- Datum: front face of a robot's elbow housing, on the forearm's roll axis; heights run forward.
- Job: clamp the outer ring of the forearm's main bearing and hold the shaft seal in front of it.
- Bearing: 210 outside, in a 210 bore, its front face at height −2. The outer ring's side face is solid from 192 to 210 across. The inner ring turns.
- Seal: 160 × 185 × 10, running on a 160 track.
- A turning flange passes at height 17.
- Housing: 246 across, with eight M5 threads on a 228 circle, the first at 22.5°.
- A 6 mm gauge pin must pass through, 114 mm straight below the axis.
- The forearm and tool tilt the bearing by about 300 Nm at rest.
- Splashes reach the front. 400 a year.

Clamping the ring comes first, so the spigot is 2.2 long where the bearing lies 2 deep. The flange then stands 0.2 mm off the housing, and the screws press on the bearing and not on the housing. Sealant fills the gap.

Between its 0.8 chamfers, the spigot's end bears on the ring from 198.6 to 208.4 across, well clear of the turning inner ring. Even if the retainer alone took the 300 Nm, the worst screw would see 4 × 300 / (8 × 0.228) = 660 N, which is little for an M5.

It is turned from a 6061 ring. The 185 seal seat is 10 deep and opens forward, so the seal can be pressed in last. The front ends at height 15, which leaves 2 mm to the turning flange. Screw heads are sunk 6 mm, and a 7 mm hole passes the gauge pin.

The model, in build123d:

```python
"""Roll retainer. Heights count forward from the elbow axis, so the housing's front face is at z = 405; y points up."""

import math
from collections import namedtuple
from build123d import *

STOCK = 3                                       # machining stock on castings
LEAD = 0.8                                      # lead-in chamfer of seats and spigots
PLAY = 0.04                                     # comes off a spigot
PITCH = {3: 0.5, 4: 0.7, 5: 0.8, 6: 1, 8: 1.25, 10: 1.5, 12: 1.75, 16: 2, 20: 2.5}
CLEAR = {3: 3.4, 4: 4.5, 5: 5.5, 6: 6.6, 8: 9, 10: 11, 12: 13.5, 16: 17.5}
DRILL_POINT = 140
Holes = namedtuple("Holes", "plane spots d depth kind sink fine", defaults=("drill", None, None))  # kind: drill, ream, tap, tap through; sink: counterbore (d, depth); fine: pitch
Seat = namedtuple("Seat", "plane d depth fit", defaults=(True,))                        # a round recess; a fit is H7 and has a lead-in
Land = namedtuple("Land", "plane outline")                                              # a face from which the stock is taken
Arc = namedtuple("Arc", "start end centre radius")                                      # one corner of an outline; radius < 0 turns clockwise


def up(z, x=0, y=0):
    return Plane((x, y, z), (1, 0, 0), (0, 0, 1))


def polar(r, degrees, x=0, y=0):
    return x + r * math.cos(math.radians(degrees)), y + r * math.sin(math.radians(degrees))


def bolt_circle(pcd, count, first=0):
    return [polar(pcd / 2, first + 360 * k / count) for k in range(count)]


def outline(*points):
    """A closed outline through corners (x, y) or (x, y, radius)."""
    arcs = []
    for k, point in enumerate(points):
        here, r = Vector(point[:2]), point[2] if len(point) > 2 else 0
        a, b = ((Vector(points[j % len(points)][:2]) - here).normalized() for j in (k - 1, k + 1))
        half = math.acos(max(-1, min(1, a.dot(b)))) / 2
        back, centre = (r / math.tan(half), here + (a + b).normalized() * (r / math.sin(half))) if r else (0, here)
        arcs.append(Arc(here + a * back, here + b * back, centre, -r if a.cross(b).Z > 0 else r))
    return arcs


def sketch(plane, arcs):
    edges = []
    for arc, following in zip(arcs, arcs[1:] + arcs[:1]):
        if arc.radius:
            edges.append(Edge.make_tangent_arc(arc.start, Vector(0, 0, 1 / arc.radius).cross(arc.start - arc.centre), arc.end))
        if (following.start - arc.end).length > 1e-6:
            edges.append(Edge.make_line(arc.end, following.start))
    return plane * Face(Wire(edges))


def prism(plane, arcs, depth, draft=0, mode=Mode.ADD):
    """Extrudes an outline along the plane's normal, or against it if depth is negative."""
    face, way = sketch(plane, arcs), plane.z_dir * math.copysign(1, depth)
    if draft and face.normal_at().dot(way) < 0:
        face = sketch(plane, [Arc(a.end, a.start, a.centre, -a.radius) for a in reversed(arcs)])
    return extrude(face, abs(depth), dir=way, taper=draft, mode=mode)


def turned(profile, plane=Plane.XY, mode=Mode.ADD):
    """Revolves a half section of (radius, height) or (radius, height, corner radius) about the plane's normal."""
    section = Plane(plane.origin, plane.x_dir, -plane.y_dir)
    return revolve(sketch(section, outline(*profile)), Axis(plane.origin, plane.z_dir), mode=mode)


def steps(outside, inside=(), edge=0.5):
    """Half section of a turned piece from rows (diameter, from, to), with its standing edges chamfered."""
    inside = inside or [(0, outside[0][1], outside[-1][2])]
    points = [Vector(d / 2, z) for d, *ends in outside for z in ends] + [Vector(d / 2, z) for d, *ends in inside for z in ends][::-1]
    section = []
    for k, here in enumerate(points):
        a, b = points[k - 1] - here, points[(k + 1) % len(points)] - here
        size = min(edge, 0.4 * a.length, 0.4 * b.length) if here.X and a.cross(b).Z < 0 else 0
        section += [here + a.normalized() * size, here + b.normalized() * size] if size else [here]
    return [(round(p.X, 3), round(p.Y, 3)) for p in section]


def thread_pitch(holes):
    return holes.fine or PITCH[holes.d]


def pilot(holes):
    """Diameter and full depth of the drill that starts the holes."""
    if holes.kind.startswith("tap"):
        return round(holes.d - thread_pitch(holes) + 0.01, 1), holes.depth + 3 * thread_pitch(holes)
    return (holes.d - 0.3, holes.depth + 2) if holes.kind == "ream" else (holes.d, holes.depth)


def machine(work):
    """Cuts a table of machined features into the piece that is being built."""
    cuts = []
    for feature in work.values():
        if isinstance(feature, Land):
            cuts.append(prism(feature.plane, feature.outline, STOCK + 1.5, mode=Mode.PRIVATE))
        elif isinstance(feature, Seat):
            r, lead = feature.d / 2, LEAD * feature.fit
            mouth = [(r, -lead), (r + lead, 0), (0, 0)] if lead else [(r, 0), (0, 0)]
            cuts.append(turned([(0, -feature.depth), (r, -feature.depth), *mouth], feature.plane, Mode.PRIVATE))
        else:
            (d, depth), r = pilot(feature), feature.d / 2
            section = [(0, -depth - d / 2 / math.tan(math.radians(DRILL_POINT / 2))), (d / 2, -depth)]
            full = feature.depth + (2 * thread_pitch(feature) if feature.kind == "tap through" else 0)
            section += [(d / 2, -full), (r, -full)] if d < feature.d else []
            if feature.sink:
                section += [(r, -feature.sink[1]), (feature.sink[0] / 2, -feature.sink[1])]
            drill = turned([*section, (section[-1][0], 0.5), (0, 0.5)], mode=Mode.PRIVATE)
            cuts += [feature.plane.location * Pos(x, y) * drill for x, y in feature.spots]
    add(cuts, mode=Mode.SUBTRACT)


ZERO_D = 6                                      # each axis is homed with a gauge pin in two reamed holes, one on each side of the joint
TUBE_FRONT = 405
TUBE_R = 123
ROLL_BEARING = (150, 210, 25)                   # sealed crossed rollers, both rings clamped: it carries the forearm's moment and locates the shaft
ROLL_BEARING_X = TUBE_FRONT - 2 - ROLL_BEARING[2]
RETAINER_BOLTS = bolt_circle(228, 8, 22.5)
ROLL_ZERO = (0, -114)
ROLL_FLANGE_X = (422, 437)                      # back and front of the turning flange
ROLL_BEARING_END, NIP = ROLL_BEARING_X + ROLL_BEARING[2], 0.2  # flange and retainer stop so far short of their seats, so that their screws clamp the rings
ROLL_SEAL = (160, 185, 10)
RETAINER_TOP = ROLL_FLANGE_X[0] - 2
RETAINER = steps([(ROLL_BEARING[1] - PLAY, ROLL_BEARING_END, TUBE_FRONT + NIP), (2 * TUBE_R, TUBE_FRONT + NIP, RETAINER_TOP)],
                 [(197, ROLL_BEARING_END, TUBE_FRONT + 1), (170, TUBE_FRONT + 1, RETAINER_TOP - ROLL_SEAL[2]), (ROLL_SEAL[1], RETAINER_TOP - ROLL_SEAL[2], RETAINER_TOP)], LEAD)
RETAINER_WORK = {"screw holes": Holes(up(RETAINER_TOP), RETAINER_BOLTS, CLEAR[5], 15.5, sink=(10, 6)),
                 "gauge way": Holes(up(RETAINER_TOP), [ROLL_ZERO], ZERO_D + 1, 15.5)}
profile = RETAINER
work = RETAINER_WORK

with BuildPart() as piece:
    turned(profile)
    if work:
        machine(work)

result = piece.part
```
